This is the left wall, seen from the front, of a cleaning robot's chassis. Measure x outward from the centreline, y rearward from mid-robot, z up from the ground, in mm.

Its inner face is at x 170. There it meets the floor plate's edge (z 70 to 76.4, y −88 to 300, but notched 24 deep from y −36 to 4 for the axle and its nut), a cross wall (y 50 to 56.4, up to z 178) and a rear wall (y 269.5 to 275.9). The deck's underside is at z 201.5, with M5 screws at x 192, y −62, 52 and 150, and M4 at x 190, y 95 and 205.

The wheel's M14 axle, 12 across its flats, sits at y −16, z 82.5 and must drop out downward. The 165 tyre starts at x 181. Load: 525 N at x 205, and 13 N m.

Also needed: an 11.91 bush seat at y −109, z 72; an M6 pivot at y 22, z 46; a 25 cable hole at y 84, z 156. The brush hood (top at z 85.5, y −204 to −192) swings about that bush and must stop at 10.3°. We need 2,000 a year.

The wheel hangs 32 mm outside the plate's middle, so 525 N bends it with 17 N m. In 6.35 mm S235, over a 60 mm strip, that is 41 MPa, which leaves room for shocks. The plate is laser cut and bent once, and the bush seat is reamed after welding, when heat can no longer pull it out of line.

The axle slot is 12.3 mm wide and open below. The flats take the torque, and the robot's weight rests on the slot's round upper end. The top is bent outward over the tyre into a flange that reaches x 214, whose upper face is the deck's seat. At 6.35 mm it takes the M5 and M4 threads directly.

At the front a horn reaches forward and down. Its foot, from y −200 to −188 at about z 101, is cut to the angle of the hood's top at 10.3°, so the two meet flat. A short leg below the floor line carries the M6 pivot.

CAD program (FreeCAD, mm):

```python
"""Left side, seen from the front. It lies at negative x: the brief's outward x has its sign changed here."""

import math
import FreeCAD as App
import Part
from FreeCAD import Vector

SIDES = (-1, 1)
FAR = 400  # past the robot on every side
T64 = 6.35
ROLLER_R = 40
PIVOT = (-109, 72)  # y, z of the head's cross shaft
HEAD_STOP = 10.3  # degrees; so far the brush hood rises before it meets the horn
WHEEL_Y = -16
WHEEL_R = 82.5
TIP_PIVOT = (22, 46)
DECK_Z = 201.5


def rounded(points):
    """A face through corners (u, v) or (u, v, radius)."""
    corners = [Vector(p[0], p[1], 0) for p in points]
    runs = []  # start, middle and end of each corner's arc
    for i, p in enumerate(points):
        corner = corners[i]
        if len(p) == 2:
            runs.append((corner, None, corner))
            continue
        r = p[2]
        back = (corners[i - 1] - corner).normalize()
        ahead = (corners[(i + 1) % len(corners)] - corner).normalize()
        half = back.getAngle(ahead) / 2
        reach = r / math.tan(half)
        middle = corner + (back + ahead).normalize() * (r / math.sin(half) - r)
        runs.append((corner + back * reach, middle, corner + ahead * reach))
    edges = []
    for i, (start, middle, end) in enumerate(runs):
        if middle is not None:
            edges.append(Part.Arc(start, middle, end).toShape())
        edges.append(Part.LineSegment(end, runs[(i + 1) % len(runs)][0]).toShape())
    return Part.Face(Part.Wire(edges))


X = Vector(1, 0, 0)
Y = Vector(0, 1, 0)
Z = Vector(0, 0, 1)
FLOOR_Z, FLOOR_Y = 70, (-88, 300)
SIDE_X = 170
SIDE_FLANGE = 214
SIDE_BEND = 8
AXLE_D, AXLE_FLATS = 14, 12
DECK_SCREWS = [(s * 192, y) for s in SIDES for y in (-62, 52, 150)]
HATCH_EARS = (95, 205)
HATCH_EAR = (196, 15)
HATCH_SCREWS = [(s * (HATCH_EAR[0] - 6), y) for s in SIDES for y in HATCH_EARS]
WAY_D = 25
STOP_PAD = (-204, -192)  # y of the hood's top where it meets the horns of the sides
SIDE_WAY = (84, 156)
HOOD_R = 43
HOOD_WALL = 2.5
HOOD_TOP = ROLLER_R + HOOD_R + HOOD_WALL
BUSH = (9.6, 11.91, 7.9, 17.5, 1.2)  # 3/8 x 15/32 x 5/16 inch: bore, outside, length, flange, its thickness


def bent(a, b, out, turn, t, leg, r=None, corner=3):
    """A flange with its bend. The flat ends on a to b, on its inner face, and runs toward out; the leg goes toward turn."""
    r, run, k = r or t, b - a, math.sqrt(0.5)
    at = lambda u, v: a + out * u + turn * v
    bend = Part.Face(Part.Wire([
        Part.Arc(at(0, 0), at(r * k, r - r * k), at(r, r)).toShape(),
        Part.LineSegment(at(r, r), at(r + t, r)).toShape(),
        Part.Arc(at(r + t, r), at((r + t) * k, r - (r + t) * k), at(0, -t)).toShape(),
        Part.LineSegment(at(0, -t), at(0, 0)).toShape(),
    ]))
    flat = rounded([(0, 0), (run.Length, 0), (run.Length, leg, corner), (0, leg, corner)])
    along = Vector(run).normalize()
    flat.Placement = App.Placement(at(r, r), App.Rotation(along, turn, along.cross(turn), "XYZ"))
    return [bend.extrude(run), flat.extrude(out * t)]


def swung(point, centre, angle):
    """Where a point (y, z) of an arm lies when the arm's front has risen by an angle."""
    c = Vector(centre[0], centre[1], 0)
    p = c + App.Rotation(Z, -angle).multVec(Vector(point[0], point[1], 0) - c)
    return p.x, p.y


def make_right_side():
    top, inner = DECK_Z - T64 - SIDE_BEND, SIDE_X + T64
    a, b = (WHEEL_Y + s * (AXLE_FLATS / 2 + 0.15) for s in SIDES)  # the wheel drops out of this slot
    y, z = TIP_PIVOT
    leg = [(y - 16, 60, 5), (y - 10, z - 10, 9), (y + 10, z - 10, 9), (y + 24, FLOOR_Z, 10)]
    front, rear = (swung((u, HOOD_TOP), PIVOT, HEAD_STOP) for u in STOP_PAD)
    horn = [(-135, 152, 10), (front[0] - 3, 142, 14), (*front, 2), (*rear, 2),
            (rear[0] + 8, 124, 10), (PIVOT[0] - 11, 124, 10)]  # on the right side it reaches over the brush's motor; the left side has the same outline
    outline = rounded([(PIVOT[0] - 11, 60, 10), (a, 60, 3), (a, WHEEL_R), (b, WHEEL_R), (b, 60, 3), *leg,
                       (FLOOR_Y[1], FLOOR_Z), (FLOOR_Y[1], 105, 10), (255, 150, 10), (255, top), (-135, top), *horn])
    outline.Placement = App.Placement(Vector(SIDE_X, 0, 0), App.Rotation(Y, Z, X, "XYZ"))
    side = outline.extrude(X * T64)

    cuts = [Part.makeCylinder(d / 2, T64 + 2, Vector(SIDE_X - 1, *spot), X)
            for d, spot in ((BUSH[1], PIVOT), (WAY_D, SIDE_WAY), (6, TIP_PIVOT))]
    axle = Part.makeCylinder((AXLE_D + 0.2) / 2, FAR, Vector(0, WHEEL_Y, WHEEL_R), X)
    cuts.append(axle.common(Part.makeBox(FAR, b - a, FAR, Vector(0, a, 0))))
    side = side.cut(cuts)

    side = side.multiFuse(bent(Vector(inner, -135, top), Vector(inner, 255, top), Z, X, T64,
                               SIDE_FLANGE - inner - SIDE_BEND, SIDE_BEND, 6)).removeSplitter()
    screws = [Part.makeCylinder(d / 2, DECK_Z - top + 1, Vector(x, y, top))
              for d, spots in ((5, DECK_SCREWS), (4, HATCH_SCREWS)) for x, y in spots if x > 0]
    return side.cut(screws).removeSplitter()


result = make_right_side().mirror(Vector(0, 0, 0), X)
Part.show(result)
```
